Between the gears and the mainspring of a small clockwork sits one dividing piece, trapped by the two case halves. It closes the gear train's bearings and holds the spring.

Datum: the winding axis, as (back, up), and the gear case's rim, in mm.
- Pivots, 1.2 across, come up to 1.6 past the rim at (0.85, -7.16), (5.31, -5.54) and (7.72, -2.34). They may lean 0.7 off place when this piece is lowered.
- Passing through: a turning 5 mm hub at (0, 0), a 2.4 shaft at (-4.68, -5.99), and 1.4 locating pins at (-8.3, 9.1) and (8.3, -9.8).
- The far floor is at 4.0. The spring's strip is 3 wide and needs 3.2. Run down, its coil is 15.4 across, centred at (0, 1.9).
- The strip's outer end is a hook, 1 mm in mid radius, round (-8.6, 2.0). It pulls with 11 N at worst.
- Outline 22 × 24, corners 4, centred 0.2 low.

We build 300,000 a year.

The far floor at 4.0 mm, less 3.2 for the spring, leaves a plate of 0.8 mm. It is injection moulded in acetal, which serves as a bearing, with the spring's pocket and post in the same piece.

The pocket is a ring wall 0.9 mm thick and 15.4 mm inside, with a lead-in for the coil. Its wall is cut away at the 2.4 mm shaft and where the strip leaves for its hook.

The post is 1.65 mm across, which leaves the hook 0.1 mm of play. At 11 N, acting about 1.6 mm up, it bends to about 40 MPa.

The pivots run in blind bearings of 1.28 mm in small bosses. Each opens in a funnel 2.1 mm wide, which catches a chamfered pivot 0.7 mm off place, so the piece can be lowered without tweezers. The pin holes have only 0.04 mm of play, because they set the bearings' places.

The model, in build123d:

```python
"""Partition.

The winding axis is z, with x to the back and y up. The gear case's rim is at z = 0.6, and the spring's side is +z.
"""

from math import cos, radians, sin, tan
from build123d import *

def polar(radius, angle, centre=(0, 0)):
    return Vector(centre) + Vector(radius * cos(radians(angle)), radius * sin(radians(angle)))


def lean(length, angle):
    return length * tan(radians(angle))


UP = (Align.CENTER, Align.CENTER, Align.MIN)
DRAFT = 1.5
LEAD_IN = 0.3
CASE_W, CASE_D, CASE_H, CASE_R, CASE_DROP = 11, 22, 24, 4, 0.2
FLOOR, LID, PLATE = 1, 0.9, 0.8  # thickness of the gear case's floor, the spring case's floor and the partition
SPRING_ROOM = 3.2
SIDE = CASE_W / 2
GEAR_FLOOR, SPRING_FLOOR = -SIDE + FLOOR, SIDE - LID
SPRING_RIM = SPRING_FLOOR - SPRING_ROOM
GEAR_RIM = SPRING_RIM - PLATE
PLAY, END_PLAY, PASSING = 0.08, 0.1, 0.25  # on a bearing's diameter; at each shoulder; on a hole that a shaft only passes
FUNNEL = 0.4
PIN_D = 1.4
PIN_PLAY = 0.04
PINS = [(-8.3, 9.1), (8.3, -9.8)]
MODULE = 0.3
DRIVE_TEETH, CAM_PINION, CAM_TEETH, MIDDLE_PINION, MIDDLE_TEETH, ESCAPE_PINION = 41, 10, 30, 8, 24, 8
MESH_IN = 0.05  # the bearings stand this much closer, as the teeth push the shafts apart: the contact ratio stays above 1.1 with all play taken up
TO_CAM, TO_MIDDLE, TO_ESCAPE, TO_FORK, FORK_REACH = 232, 348, 20, 53, 4
WIND_AT = Vector(0, 0)
CAM_AT = polar(MODULE * (DRIVE_TEETH + CAM_PINION) / 2 - MESH_IN, TO_CAM, WIND_AT)
MIDDLE_AT = polar(MODULE * (CAM_TEETH + MIDDLE_PINION) / 2 - MESH_IN, TO_MIDDLE, CAM_AT)
ESCAPE_AT = polar(MODULE * (MIDDLE_TEETH + ESCAPE_PINION) / 2 - MESH_IN, TO_ESCAPE, MIDDLE_AT)
FORK_AT = polar(FORK_REACH, TO_FORK, ESCAPE_AT)
PIVOT_D = 1.2
CAM_SHAFT_D = 2.4
HOUSING_D, HOUSING_H, PIVOT_TOP = 2.6, 1.2, 2.2  # bosses that deepen the pivots' bearings
ARBORS = {"middle": (MIDDLE_AT, GEAR_FLOOR, -SIDE), "escape": (ESCAPE_AT, GEAR_FLOOR, -SIDE - HOUSING_H), "fork": (FORK_AT, GEAR_FLOOR + HOUSING_H, -SIDE)}
STRIP_W = 3
STRIP_T = 0.15
HUB_D = 5
POCKET_D, POCKET_WALL, POCKET_AT = 15.4, 0.9, Vector(0, 1.9)  # it stands above the winding shaft, clear of the cam shaft
HOOK_R = 1
HOOK_PLAY = 0.1
COIL_TURNS = 13  # evenly spaced
COIL_START, COIL_END = (HUB_D + STRIP_T) / 2, (POCKET_D - STRIP_T) / 2
COIL_PITCH = (COIL_END - POCKET_AT.Y - COIL_START) / (COIL_TURNS + 0.25)
HOOK_AT = POCKET_AT + Vector(-COIL_END - HOOK_R, COIL_PITCH / 4)


def rod(d, start, end, at=(0, 0), mode=Mode.ADD):
    """Adds a cylinder along z to the part in hand."""
    with Locations((*tuple(at)[:2], min(start, end))):
        Cylinder(d / 2, abs(end - start), align=UP, mode=mode)


def layer(sketch, start, end, taper=0, mode=Mode.ADD):
    """Extrudes a sketch between two heights in the part in hand."""
    extrude(Plane.XY.offset(start) * sketch, amount=abs(end - start), dir=(0, 0, end - start), taper=taper, mode=mode)


def bore(d, at, face, end, mouth=LEAD_IN):
    """Cuts a hole along z in the part in hand, with a lead-in on the face that the shaft enters."""
    with Locations(Plane((*tuple(at)[:2], face), z_dir=(0, 0, face - end))):
        CounterSinkHole(d / 2, d / 2 + mouth, abs(end - face), 90)


def case_outline(inset=0):
    with BuildSketch() as outline:
        with Locations((0, -CASE_DROP)):
            RectangleRounded(CASE_D - 2 * inset, CASE_H - 2 * inset, CASE_R - inset)
    return outline.sketch


with BuildPart() as partition:
    layer(case_outline(), GEAR_RIM, SPRING_RIM)
    # The spring's pocket, with a lead-in, a gap at the cam shaft, and a gate for the strip
    with BuildPart() as pocket:
        inner, outer, top = POCKET_D / 2, POCKET_D / 2 + POCKET_WALL, SPRING_RIM + STRIP_W
        with BuildSketch(Plane.XZ.offset(-POCKET_AT.Y)):
            Polygon((inner, SPRING_RIM), (outer, SPRING_RIM), (outer - lean(STRIP_W, DRAFT), top), (inner + LEAD_IN, top), (inner, top - 2 * LEAD_IN), align=None)
        revolve(axis=Axis(POCKET_AT, (0, 0, 1)))
        with BuildSketch(Plane.XY.offset(SPRING_RIM)):
            with Locations(Plane(CAM_AT, x_dir=CAM_AT - POCKET_AT)):
                Rectangle(2 * CAM_SHAFT_D, CAM_SHAFT_D + 2 * FUNNEL)
            with Locations(HOOK_AT):
                Rectangle(4 * HOOK_R, 2 * HOOK_R, align=(Align.CENTER, Align.MIN))
        extrude(amount=STRIP_W, mode=Mode.SUBTRACT)
    # Post for the spring's outer hook, on the end of the wall
    with BuildPart() as post:
        rod(2 * (HOOK_R - HOOK_PLAY) - STRIP_T, SPRING_RIM, top, HOOK_AT + Vector(0, HOOK_PLAY))
        chamfer(post.edges().group_by(Axis.Z)[-1], LEAD_IN)
    # Blind bearings, whose funnels catch a pivot that stands 0.7 off its place
    for at, _, _ in ARBORS.values():
        with BuildSketch(Plane.XY.offset(SPRING_RIM)):
            with Locations(at):
                Circle(HOUSING_D / 2)
            with Locations(POCKET_AT):
                Circle(inner + POCKET_WALL / 2, mode=Mode.SUBTRACT)
        extrude(amount=PIVOT_TOP + END_PLAY + PLATE - SPRING_RIM)
        bore(PIVOT_D + PLAY, at, GEAR_RIM, PIVOT_TOP + END_PLAY, FUNNEL)
    for d, at in ((HUB_D + PASSING, WIND_AT), (CAM_SHAFT_D + PASSING, CAM_AT), *[(PIN_D + PIN_PLAY, pin) for pin in PINS]):
        bore(d, at, GEAR_RIM, SPRING_RIM)

result = partition.part
```
